- The threaded mouth of a pesticide tank, through which a drone is filled many times a day.
- Datum: the neck's rim, z = 0, on its axis.
- The tank is rotationally moulded HDPE, 2.5 mm thick. Its flat seat lies at z = -19 mm, is 102 mm across and has a hole for a 96 mm pilot.
- The screw cap has a thread of 102 mm and 5 mm pitch, in a skirt 16.5 mm deep. It comes down hard on the rim, where an O-ring of 82 mm bore and 3 mm cord seals.
- A filter basket, 71 mm across, hangs through the mouth by a 78 mm flange that rests on the rim.
- No leak when the drone tilts or the liquid surges.
- 2,000 a year.

An O-ring on the rim needs a flat face, and the cap a thread that is true to size. Injection moulding gives both. HDPE lets the neck be spin-welded to the tank: a 102 mm flange meets the seat, and a 96 mm pilot centres it in the hole.

The top is a web 2.5 mm thick with a 72 mm mouth. It leaves a broad rim, on which basket flange and O-ring sit side by side. Below it the bore opens to 92 mm and widens downward by 0.75° a side, so that the core draws. This leaves a wall of 2.5 mm under the thread's top and 2.3 mm under its foot.

The thread has two turns, 2.5 mm deep. Its flanks lean only 7°, so tightening pulls the cap down and hardly spreads it. The mould splits along the axis, which frees the thread without an unscrewing mechanism.

The part in CadQuery (millimetres):

```python
"""Filler neck. A piece of its own, since a rotational mould can't hold a deep thread to size"""

import math
import cadquery as cq

BORE_DRAFT = 0.75
TANK_WALL = 2.5
NECK_D = 102
MOUTH_D = 72
SPOUT_L, SPOUT_WALL, SPOUT_FLANGE_T, SPOUT_PILOT_INSET = 19, 2.5, 2, 3  # the spout is this neck
SPOUT_PITCH, SPOUT_TURNS, SPOUT_START, RIDGE_H, RIDGE_CREST, RIDGE_FLANK = 5, 2, 14.5, 2.5, 1.9, 7  # its nearly square thread


def tan(angle):
    return math.tan(math.radians(angle))


def turned(points):
    """A feature revolved about Z from points (radius, z)."""
    return cq.Workplane("XZ").polyline(points).close().revolve(360, (0, 0, 0), (0, 1, 0))


def helical(section, start, turns):
    """Turns of the spout's thread, swept from a section (radius, z) that begins at the height start on +Y."""
    path = cq.Workplane(obj=cq.Wire.makeHelix(SPOUT_PITCH, SPOUT_PITCH, section[0][0]))
    turn = (
        cq.Workplane("XZ")
        .polyline(section)
        .close()
        .sweep(path, isFrenet=True)
        .rotate((0, 0, 0), (0, 0, 1), 90)
    )
    return cq.Workplane().newObject(
        [turn.translate((0, 0, start + SPOUT_PITCH * k)).val() for k in range(turns)]
    )


def trapezoid(tip, width, foot):
    """A thread's section, which has that width at the radius tip and widens inward to the radius foot."""
    wide = width / 2 + (tip - foot) * tan(RIDGE_FLANK)
    return [(foot, -wide), (tip, -width / 2), (tip, width / 2), (foot, wide)]


def pilot_d(d):
    return d - 2 * SPOUT_PILOT_INSET


def spout_room(d):
    """The side (radius, z) of a spout's bore, from its open end up to under its rim."""
    r = d / 2 - RIDGE_H - SPOUT_WALL
    wide = r + (SPOUT_L + TANK_WALL - SPOUT_WALL) * tan(BORE_DRAFT)
    return [(wide, -SPOUT_L - TANK_WALL), (r, -SPOUT_WALL)]


d = NECK_D
flange = NECK_D
mouth = MOUTH_D

root, pilot, foot = d / 2 - RIDGE_H, pilot_d(d) / 2, -SPOUT_L - TANK_WALL
shoulder = SPOUT_FLANGE_T - SPOUT_L
stub = turned(
    [
        (mouth / 2, 0),
        (root - 0.3, 0),
        (root, -0.3),
        (root, shoulder),
        (flange / 2, shoulder - 0.5),
        (flange / 2, -SPOUT_L),
        (pilot, -SPOUT_L),
        (pilot, foot + 0.5),
        (pilot - 0.5, foot),
        *spout_room(d),
        (mouth / 2, -SPOUT_WALL),
    ]
)
stub = stub.union(helical(trapezoid(d / 2, RIDGE_CREST, root - 0.3), -SPOUT_START, SPOUT_TURNS))

result = stub
```
